Each side of the robot's head has a round ring whose four screws hold the head together. I want them hidden by a disc that goes on without tools and comes off for service, perhaps ten times in its life.

The ring's flat face is 89.6 mm across. In its centre is a plain 26 mm bore, 11 mm deep from that face and open behind, with at least 5 mm free beyond. The screw heads, 5.7 mm across, sit on a 34 × 34 mm square about the centre and stand 0.65 mm above the face. At the bottom edge the ring has a notch 8 mm wide and 1.5 mm deep, which reaches inward to 36 mm from the centre, for a screwdriver.

Painted like the head around it. 300 a year.

The 26 mm bore is the only thing to hold on to, so the cap snaps into it. Snap fingers behind a disc would need a complicated mould, which 300 a year doesn't repay. Nylon powder printing makes them in one piece, and PA12 bends without cracking.

Two crossed 10 mm slots split a sleeve into four fingers, 1.2 mm thick. They run in the bore with 0.2 mm of play and catch 0.7 mm behind its far end. Bending 0.7 mm over about 12 mm strains them by less than 2 %, well within what PA12 stands. Both sides of the catch are ramps, so it goes in with a push and lets go when prised.

The disc is 84 mm across, inside the ring's face but over the notch, so a screwdriver gets under its edge. It rises from 1 mm at the rim to 4 mm in the middle. Four pockets, 6.8 mm wide and 1 mm deep, clear the screw heads and let it lie flat. It is painted after printing.

The part in CadQuery (millimetres):

```python
"""Ear cap. Hides the ear ring's screws; four fingers snap 0.7 behind the ring's hub, and their ramps let go when it is prised."""

import math

import cadquery as cq

SIDES = (-1, 1)


def grid(dx, dy, x=0, y=0):
    """The corners of a rectangle about x, y."""
    return [(x + u * dx / 2, y + v * dy / 2) for u in SIDES for v in SIDES]


EAR_T = 3
EAR_BORE = 26
EAR_HUB_L = 8
EAR_CAP_D = 84
EAR_CROWN = 4
EAR_SCREWS = grid(34, 34)

r, tip = EAR_BORE / 2 - 0.2, -EAR_T - EAR_HUB_L - 0.15

# The crown is a shallow dome, level at the axis and 1 thick at the rim
rise = EAR_CROWN - 1
dome_r = ((EAR_CAP_D / 2) ** 2 + rise**2) / (2 * rise)
mid_x = EAR_CAP_D / 4
mid_z = EAR_CROWN - dome_r + math.sqrt(dome_r**2 - mid_x**2)

cap = (
    cq.Workplane("XZ")
    .polyline([
        (0, EAR_CROWN),
        (0, 0),
        (r - 1.2, 0),
        (r - 1.2, tip - 3.4),
        (r - 0.3, tip - 3.4),
        (r + 0.9, tip - 1.2),
        (r + 0.9, tip - 0.7),
        (r, tip + 0.2),
        (r, 0),
        (EAR_CAP_D / 2, 0),
        (EAR_CAP_D / 2, 1),
    ])
    .threePointArc((mid_x, mid_z), (0, EAR_CROWN))
    .close()
    .revolve(360, (0, 0, 0), (0, 1, 0))
)
for size in ((40, 10), (10, 40)):
    cap = cap.cut(cq.Workplane("XY").rect(*size).extrude(-20))
cap = cap.cut(cq.Workplane("XY").pushPoints(EAR_SCREWS).circle(3.4).extrude(1))

result = cap
```
